Motor leads arch in front of the upper left corner of a robot's rear gear case, up to about 245 mm above the forearm axis and 180 mm to its left, and this rail has to meet ropes and scenery that sweep past from behind before they do. Its only footing is two M6 screws of the case's cover, 197.5 mm up and 140.9 mm left, and 96.6 mm up and 240.5 mm left of that axis, each with a spacer 10 mm across and 6 mm high that lifts the rail clear of the cover's flange. The cover's cast dome rises 7 mm inward of the screws' line and leans in at 12 degrees. The spacers stand in spot faces 1 mm deep, so the rail's underside is 5 mm over the flange, and there the dome is 8.1 mm from that line. The robot stands indoors or on a dusty stage, and 1,000 rails are needed a year.

Everything it must reach lies in one plane, so the rail is a flat hoop, laser cut from 3 mm DC01 without a single bend, then tumbled and powder coated.

From the first screw it runs up to 252 mm, turns across to 248 mm on the left, and comes back to the second screw. That puts its corner outside the leads in both directions. The strip is 9 mm wide. Both outer corners have a 12 mm radius, so a rope slides off.

Round each 6.6 mm hole the strip widens to an 18 mm eye. A full eye would run into the dome, 8.1 mm away at that height, so both are trimmed along the dome's outline, 6.6 mm from the screws' line, with about 1.5 mm to spare. The dome is a cast wall, which can stray by about 1 mm, and the holes add 0.3 mm of play: a trim at 7.6 mm would leave only about 0.5 mm, and some rails would foul the dome. At 6.6 mm the 10 mm screw heads still seat in full.

CAD program (CadQuery, mm):

```python
"""Cable rail. Two screws of the roll cover hold it on spacers over the cover's flange.

The origin is on the forearm axis, level with the rail's underside: X points up, Y to the left and Z to the rear.
"""

import math
import cadquery as cq

# pitch, drill, clear, head, sink, key
metric = {
    3: (0.5, 2.5, 3.4, 5.5, 6.5, 2.5),
    4: (0.7, 3.3, 4.5, 7, 8, 3),
    5: (0.8, 4.2, 5.5, 8.5, 10, 4),
    6: (1, 5, 6.6, 10, 11, 5),
    8: (1.25, 6.8, 9, 13, 15, 6),
    10: (1.5, 8.5, 11, 16, 18, 8),
    12: (1.75, 10.2, 13.5, 18, 20, 10),
    16: (2, 14, 17.5, 24, 26, 14),
    20: (2.5, 17.5, 22, 30, 33, 17),
}


def polar(radius, angle, centre=(0, 0)):
    return centre[0] + radius * math.cos(math.radians(angle)), centre[1] + radius * math.sin(math.radians(angle))


# module, teeth, shift, width, foot, thin
wrist_pinion, first_wheel = (1.25, 15, 0.3, 17, 21, 0.03), (1.25, 103, -0.3, 16, 21, 0.1)
first_pinion, second_wheel = (2, 14, 0.3, 22, 41, 0.03), (2, 84, -0.3, 20, 42, 0.12)
second_pinion, output_wheel = (4, 13, 0.4, 40, 1, 0.04), (4, 47, -0.4, 38, 2, 0.13)


def centres(a, b):
    module, teeth = a[:2]
    return module * (teeth + b[1]) / 2


def shaft_places(ways):
    """Where second shaft, first shaft and motor stand round an output wheel, from the direction of each step."""
    second = polar(centres(output_wheel, second_pinion), ways[0])
    first = polar(centres(second_wheel, first_pinion), ways[1], second)
    return second, first, polar(centres(first_wheel, wrist_pinion), ways[2], first)


roll_ways = (24, 90, 158)
roll_shafts = shaft_places(roll_ways)
cover_inset = 14
cover_screw = 6
cover_edge = 7
gear_case_outline = [(0, 0, 118), (*roll_shafts[0], 111), (*roll_shafts[1], 92), (*roll_shafts[2], 87)]
gear_case_stations = 14
rail_top = 252
rail_side = 248
rail_width = 9
rail_sheet = 3


def inset(circles, by):
    return [(x, y, r - by) for x, y, r in circles]


def belt(circles):
    """The arcs (x, y, r, from, to) of an outline drawn anticlockwise round circles (x, y, r)."""
    leave = [math.degrees(math.atan2(b[1] - a[1], b[0] - a[0]) - math.acos((a[2] - b[2]) / math.dist(a[:2], b[:2]))) for a, b in zip(circles, circles[1:] + circles[:1])]
    return [(*c, leave[k - 1], leave[k - 1] + (leave[k] - leave[k - 1]) % 360) for k, c in enumerate(circles)]


def belt_edges(circles):
    arcs = [cq.Edge.makeThreePointArc(*[cq.Vector(*polar(r, a, (x, y)), 0) for a in (a0, (a0 + a1) / 2, a1)]) for x, y, r, a0, a1 in belt(circles)]
    return [edge for a, b in zip(arcs, arcs[1:] + arcs[:1]) for edge in (a, cq.Edge.makeLine(a.endPoint(), b.startPoint()))]


def stations(circles, count):
    """Evenly spaced screw places along a cover's rim, from the middle of its first arc."""
    edges = belt_edges(inset(circles, cover_edge))
    run = [0]
    for edge in edges:
        run.append(run[-1] + edge.Length())
    points = []
    for k in range(count):
        spot = (run[1] / 2 + run[-1] * k / count) % run[-1]
        i = max(j for j in range(len(edges)) if run[j] <= spot)
        p = edges[i].positionAt((spot - run[i]) / edges[i].Length())
        points.append((round(p.x, 1), round(p.y, 1)))
    return points


def rim_holes(circles, count, dowelled=True):
    """Screw places and dowel places of a cover."""
    points = stations(circles, count)
    dowels = points[:: count // 2] if dowelled else []
    return [p for p in points if p not in dowels], dowels


gear_case_screws, gear_case_dowels = rim_holes(gear_case_outline, gear_case_stations)
rail_feet = [min(gear_case_screws, key=lambda place: math.dist(place, near)) for near in ((rail_top, roll_shafts[1][1]), (roll_shafts[1][0], rail_side))]

(x0, y0), (x1, y1), half = *rail_feet, rail_width / 2
hoop = (
    cq.Workplane("XY")
    .polyline([(x0, y0 - half), (rail_top, y0 - half), (rail_top, rail_side), (x1, rail_side), (x1, rail_side - rail_width), (rail_top - rail_width, rail_side - rail_width),
               (rail_top - rail_width, y0 + half), (x0, y0 + half)])
    .close()
    .extrude(rail_sheet)
)
hoop = hoop.edges("|Z and >X").fillet(rail_width + 3)
hoop = hoop.edges("|Z").filter(lambda e: abs(e.Center().x - (rail_top - rail_width)) < 0.01).fillet(3)

feet = cq.Workplane("XY").pushPoints(rail_feet).circle(rail_width).extrude(rail_sheet)
dome_outline = cq.Wire.assembleEdges(belt_edges(inset(gear_case_outline, cover_inset - 0.4)))  # clear of the dome, whose cast wall may stray by 1 mm
dome = cq.Workplane("XY").newObject([dome_outline]).toPending().extrude(rail_sheet)
holes = cq.Workplane("XY").pushPoints(rail_feet).circle(metric[cover_screw][2] / 2).extrude(rail_sheet)

result = hoop.union(feet).cut(dome).cut(holes)
```
